A rubber brake pad can't hold a screw, so each is moulded round a hard core. This is that core.

Datum: the bolt's axis and the back of the pad's holder; depth is measured toward the wheel.

- The M6 x 1 bolt enters from the back and reaches 7.4 mm deep. The holder's floor is 2 mm thick, and the core must bear on it.
- Pad: 54.7 mm long and 10.2 mm wide at the middle, gently curved along its length. Rubber must cover the core's sides and ends.
- Nothing of the core may lie deeper than 8 mm, because the rubber beyond is for wear.
- The pad must not peel off or lift at its ends under 250 N of drag.
- Moulding heat, then rain and salt.
- Two in each brake: 200,000 a year.

The bolt needs depth of thread, and the rubber needs something long to hold on to. The core is therefore a boss on a thin spine.

The boss is 8.2 by 9 mm and 6 mm thick. It fills the space from the holder's floor to the 8 mm limit, so the bolt gets 5.4 mm of thread and clamps steel against the holder. About 1 mm of rubber covers its sides.

The spine is 46 mm long, 5.6 mm wide and 1.8 mm thick. It follows the pad's curve, lies at the deep end and so has rubber behind it. Six 2.5 mm holes let rubber flow through and lock, and the outer two lie 20 mm from the bolt, near the ends that would lift first.

Everything stands up from one flat face, so the core is pressed and sintered in steel, then tapped. Phosphating gives the primer a surface to hold and slows rust.

The part in CadQuery (millimetres):

```python
"""Pad core."""

import math

import cadquery as cq

M6 = 6
CORE_W, CORE_L, CORE_T, FLOOR = 8.2, 9, 6, 2  # the threaded boss of the core that the pad is moulded round
SPINE_W, SPINE_L, SPINE_T, SPINE_SAG = 5.6, 46, 1.8, 1.3  # the core's spine lies inside the rubber and holds it in the pocket
SPINE_HOLE, SPINE_HOLES = 2.5, (9, 14.5, 20)  # the rubber runs through them

BOTTOM = cq.Workplane("XY", origin=(0, 0, -FLOOR - CORE_T))


def core_boss(thickness):
    return BOTTOM.rect(CORE_W, CORE_L).extrude(thickness).edges("|Z").fillet(2.5)


def core_spine():
    """The boss, and the spine that follows the pad's curve."""
    end = (SPINE_L - SPINE_W) / 2
    half = SPINE_W / 2
    radius = (end**2 + SPINE_SAG**2) / (2 * SPINE_SAG)
    angle = math.asin(end / radius)
    dx, dy = half * math.cos(angle), half * math.sin(angle)
    spine = (
        BOTTOM.moveTo(SPINE_SAG - dx, -end - dy)
        .threePointArc((-half, 0), (SPINE_SAG - dx, end + dy))
        .threePointArc((SPINE_SAG + dy, end + dx), (SPINE_SAG + dx, end - dy))
        .threePointArc((half, 0), (SPINE_SAG + dx, -end + dy))
        .threePointArc((SPINE_SAG + dy, -end - dx), (SPINE_SAG - dx, -end - dy))
        .close()
        .extrude(SPINE_T)
    )
    return (
        spine.union(core_boss(SPINE_T))
        .edges("|Z")
        .filter(lambda e: abs(e.Center().y) < CORE_L and abs(abs(e.Center().x) - SPINE_W / 2) < 0.3)
        .fillet(1)
    )


SPINE_PLACES = [(SPINE_SAG * (2 * y / (SPINE_L - SPINE_W)) ** 2, side * y) for y in SPINE_HOLES for side in (1, -1)]
bore = M6

core = (
    core_spine()
    .cut(BOTTOM.pushPoints(SPINE_PLACES).circle(SPINE_HOLE / 2).extrude(SPINE_T))
    .union(core_boss(CORE_T))
    .cut(BOTTOM.circle(bore / 2).extrude(CORE_T))
)

result = core
```
